- Catches used pipette tips and waste liquid in a benchtop robot. An operator lifts it out upward, empties it and wipes it with disinfectant.
- It stands on a flat floor and passes through an opening in the deck, 201.3 × 129.3 mm with corners of 24.7 mm radius. The deck's top is 85.1 mm above the floor. The opening must locate it to within 1 mm a side.
- Above the deck, measured from the opening's centre, a gripper finger passes 76 mm to the rear, and locating pins start 117 mm to the right.
- The rim stands at least 70 mm above the deck, so that dropped tips land inside, and carries a loose hoop for a bag, of 5 mm wire and 215 × 143 mm outside.
- Contents: at least 3.5 L.
- Quantity: 250 a year.

A deep vessel for infectious waste should have no seams, so I mould it in polypropylene, which stands disinfectants. The mould is a plain core and cavity, gated in the middle of the floor so that the melt reaches the rim evenly.

Walls and floor are 2 mm. The sides lean 1.5° to release from the core, from about 195 × 123 mm at the floor to 204 × 132 mm at the top. At deck height the tub measures 199.8 × 127.8 mm, which leaves 0.75 mm a side in the opening.

It is 165 mm high up to the rim, so the rim stands 80 mm above the deck and the tub holds about 3.9 L. The rim reaches out 6 mm all round: it stiffens the edge, gives fingers a hold and carries the hoop. It ends 72 mm behind the centre, 4 mm short of the finger. On a flat rim nothing would keep the hoop in place: laid 4.5 mm too far back, it would stand in the finger's way. So the rim's inner edge has a lip, 1.5 mm thick at its foot and 3 mm high, which reaches past the middle of the hoop's wire and leaves the hoop 1 mm of play a side. Even with the tub's own 0.75 mm in the opening, the hoop then ends at most 73.3 mm behind the centre, 2.7 mm short of the finger. The lip's outer face leans 1.5° too, to release from the mould, and brings the whole height to 168 mm. The floor's edge is rounded by 6 mm inside for wiping.

The part in build123d (millimetres):

```python
"""Waste tub."""

import math
from build123d import *

GA14 = 1.9
PX = (1, 0, 0)
PY = (0, 1, 0)
UP = (0, 0, 1)
PAN_Z = 41
TUB_L = 204
TUB_W = 132
TUB_R = 26
TUB_TOP = 208
TUB_WALL = 2
TUB_DRAFT = 1.5
TUB_RIM = 6
TUB_LIP_T, TUB_LIP_H = 1.5, 3  # on the rim's inner edge, inside the bag's hoop
TUB_H = TUB_TOP - PAN_Z - GA14


def both(size, about=0):
    return (about - size / 2, about + size / 2)


CUT = Mode.SUBTRACT


def rounded(us, vs, r):
    with BuildSketch() as sketch:
        with Locations((sum(us) / 2, sum(vs) / 2)):
            RectangleRounded(abs(us[1] - us[0]), abs(vs[1] - vs[0]), r)
    return sketch.sketch


def prism(sketch, axis, span, mode=Mode.ADD):
    """Extrudes a sketch along X (drawn in y, z), Y (in x, z) or Z (in x, y)."""
    plane, way = {"X": (Plane.YZ.offset(span[0]), PX), "Y": (Plane.XZ.offset(-span[0]), PY), "Z": (Plane.XY.offset(span[0]), UP)}[axis]
    extrude(plane * sketch, amount=span[1] - span[0], dir=way, mode=mode)


lean = 2 * math.tan(math.radians(TUB_DRAFT))
section = lambda z, inside: Pos(0, 0, z) * rounded(both(TUB_L - lean * (TUB_H - z) - 2 * inside), both(TUB_W - lean * (TUB_H - z) - 2 * inside), TUB_R - lean * (TUB_H - z) / 2 - inside)
with BuildPart() as tub:
    extrude(section(0, 0), TUB_H, taper=-TUB_DRAFT)
    fillet(tub.edges().group_by(Axis.Z)[0], 8)
    prism(rounded(both(TUB_L + 2 * TUB_RIM), both(TUB_W + 2 * TUB_RIM), TUB_R + TUB_RIM), "Z", (TUB_H - TUB_WALL, TUB_H))
    extrude(section(TUB_H, TUB_WALL - TUB_LIP_T), TUB_LIP_H, taper=TUB_DRAFT)  # the lip keeps the hoop out of the gripper's way
    with BuildPart(mode=CUT) as room:
        extrude(section(TUB_WALL, TUB_WALL), TUB_H + TUB_LIP_H, taper=-TUB_DRAFT)
        fillet(room.edges().group_by(Axis.Z)[0], 8 - TUB_WALL)

result = tub.part
```
